- What it does: insulates the outer (car-side) coil of a power transformer from the ferrite core, and keeps the coil centred on its former.
- The coil is a rounded rectangular ring, 38 x 48 mm inside, 48.2 x 58.2 mm outside and 36.4 mm high.
- It sits midway between two flanges of the former, 50.4 mm apart.
- The core's outer legs leave 50 mm across the coil's narrow side.
- Two sleeved leads leave the coil downward on one long-axis end, 14 mm to either side of its middle, through notches in the lower flange.
- Up to 950 V DC on the car side. The path along surfaces from this coil to the mains coil under it must be 14 mm, half of it provided here.
- Hot, moving air; 12,000 a year, wound on the same machine as the coils.

The coil leaves 7 mm to each flange, exactly half of the 14 mm surface path. I fill both spaces with margin tape as thick as the coil, so the wire can't creep toward the flange and shorten that path.

Over coil and margins go eight layers of 0.06 polyester tape, from flange to flange. They build up to about 0.5 mm. The outside is then 49.2 across, which leaves 0.4 mm to each core leg. Tape suits this better than a moulded sleeve, whose wall would hardly fit in the 0.9 mm available, and it goes on while the coil is still on the winding machine.

The lower margin is left open for 8 mm at each lead, so the sleeved ends can run straight down. The outer layers pass over these openings and hold the leads in place.

The part in FreeCAD (millimetres):

```python
"""Winding wrap."""

import FreeCAD as App
import Part
from FreeCAD import Vector

CORE_WIDE = 32
CORE_LEG = 22
CORE_WINDOW = (14, 27)
BOBBIN_T, LEAD_OUT = 1.8, CORE_WIDE / 2 + 10  # thickness of the former's flanges; from the coil's middle to its leads, along the long axis
BARRIER_OUT = 8
SECONDARY_OUT = 13.1
WRAP_OUT = 13.6
MARGIN = 7  # of tape at both ends of each winding: 14 of creepage from primary to secondary
BOBBIN_HALF = CORE_WINDOW[1] - BOBBIN_T


def windows(places, wide, high, depth):
    return [Part.makeBox(wide, high, depth, Vector(x - wide / 2, y - high / 2, -depth)) for x, y in places]


WINDING_ENDS = [(-12, -20.8), (-5, -20.8), (-14, LEAD_OUT), (14, LEAD_OUT)]  # here each litz rope leaves its coil, sleeved, and parts into tails


def round_leg(gap, half):
    wide, high = CORE_LEG + 2 * gap, CORE_WIDE + 2 * gap
    leg = Part.makeBox(wide, high, 2 * half, Vector(-wide / 2, -high / 2, -half))
    return leg.makeFillet(gap, [e for e in leg.Edges if e.BoundBox.ZLength > half])


def winding(inner, outer, half=BOBBIN_HALF - MARGIN):
    return round_leg(outer, half).cut(round_leg(inner, half))


inner = BARRIER_OUT
outer = SECONDARY_OUT
over = WRAP_OUT
ends = WINDING_ENDS[2:]

tape = winding(inner, outer, BOBBIN_HALF)
tape = tape.cut(windows(ends, 8, 12, BOBBIN_HALF))
tape = tape.fuse(winding(outer, over, BOBBIN_HALF)).removeSplitter()
tape = tape.cut(winding(inner, outer)).removeSplitter()

result = tape
Part.show(result)
```
